Datum: top face of the caster fork's crown; heights are positive upward.

- The pin on which a field robot's free front caster swivels, through full turns.
- Fork crown: 10 mm plate with a 30.4 mm hole. The pin must be one with it.
- Two taper roller bearings, 30 mm bore and 12 mm wide. The inner rings sit at 19 to 31 and 87 to 99 mm.
- Shaft seal for a 35 mm diameter, at 10 to 17 mm.
- An M20 x 1.5 lock nut over a 3 mm washer sets the bearings' play from above.
- A cap closes the housing; its inside ends at 130 mm.
- Worst load: 1,720 N rearward at 199 mm below the datum, with 650 N upward at 118 mm behind the axis.
- Mud and rain outside the seal. 20 a year.

Bending is worst at the shoulder under the lower bearing, 19 mm up: 1,720 × 0.218 + 650 × 0.118 = 452 N m. The undercut there leaves 29.4 mm of diameter, so the stress is 452 / 2.50 cm³ = 181 MPa. S355 carries that with a factor near two and can be welded to the fork, which a harder shaft steel would make difficult.

It is turned in steps. A 30 mm stub passes through the crown and stands 4 mm out below for the weld. A 35 mm collar runs in the seal and ends in the shoulder. The undercut has a 0.6 mm radius, so the bearing seats squarely without a sharp corner.

The lower seat is 30.01 mm, a light press. The upper is 29.97, so that its ring slides when the nut sets the play. The thread begins just below the upper ring's top, which leaves the nut take-up, and the pin ends at 128 mm, inside the cap.

CAD program (OpenSCAD, mm):

```openscad
// Kingpin. The lower cone is pressed on; the upper one slides, so that the nut sets the pair.

$fn = 96;

FORK_T = 10;
TAPER_BORE = 30;
TAPER_T = 12;
// the backs of the two cups, each against a circlip
TAPER_LOW = 31;
TAPER_HIGH = 87;
KINGPIN_COLLAR = 35;
KINGPIN_STUB = 30;
KINGPIN_TOP = 128;
KINGPIN_SHOULDER = TAPER_LOW - TAPER_T;
CONE_TOP = TAPER_HIGH + TAPER_T;
// DIN 509 E
UNDERCUT_R = 0.6;
UNDERCUT_DEPTH = 0.3;
UNDERCUT_W = 2.5;
// on the pin's diameter: k6 under the lower cone, f7 under the upper one, which slides
SEAT_TIGHT = 0.01;
SEAT_PLAY = 0.03;
RUN_OUT = 3;

// Revolves an outline of (diameter, z) about z.
module turned(points) {
    rotate_extrude()
        polygon([for (p = points) [p[0] / 2, p[1]]]);
}

seat = TAPER_BORE + SEAT_TIGHT;
slide = TAPER_BORE - SEAT_PLAY;
shoulder = KINGPIN_SHOULDER;
thread = CONE_TOP - RUN_OUT;
foot = -FORK_T - 4;
root = seat - 2 * UNDERCUT_DEPTH;

turned([
    [0, foot],
    [KINGPIN_STUB - 2, foot],
    [KINGPIN_STUB, foot + 1],
    [KINGPIN_STUB, 0],
    [KINGPIN_COLLAR, 0],
    [KINGPIN_COLLAR, shoulder - 2],
    [KINGPIN_COLLAR - 1, shoulder],
    // the undercut's fillet, from the shoulder up to the root
    for (a = [270:-10:180])
        [root + 2 * UNDERCUT_R * (1 + cos(a)), shoulder + UNDERCUT_R * (1 + sin(a))],
    [root, shoulder + UNDERCUT_W - UNDERCUT_DEPTH / tan(15)],
    [seat, shoulder + UNDERCUT_W],
    [seat, TAPER_LOW],
    [slide, TAPER_LOW + 1],
    [slide, thread - 1],
    [slide - 1, thread],
    [20, thread],
    [20, KINGPIN_TOP - 1],
    [18, KINGPIN_TOP],
    [0, KINGPIN_TOP]
]);
```
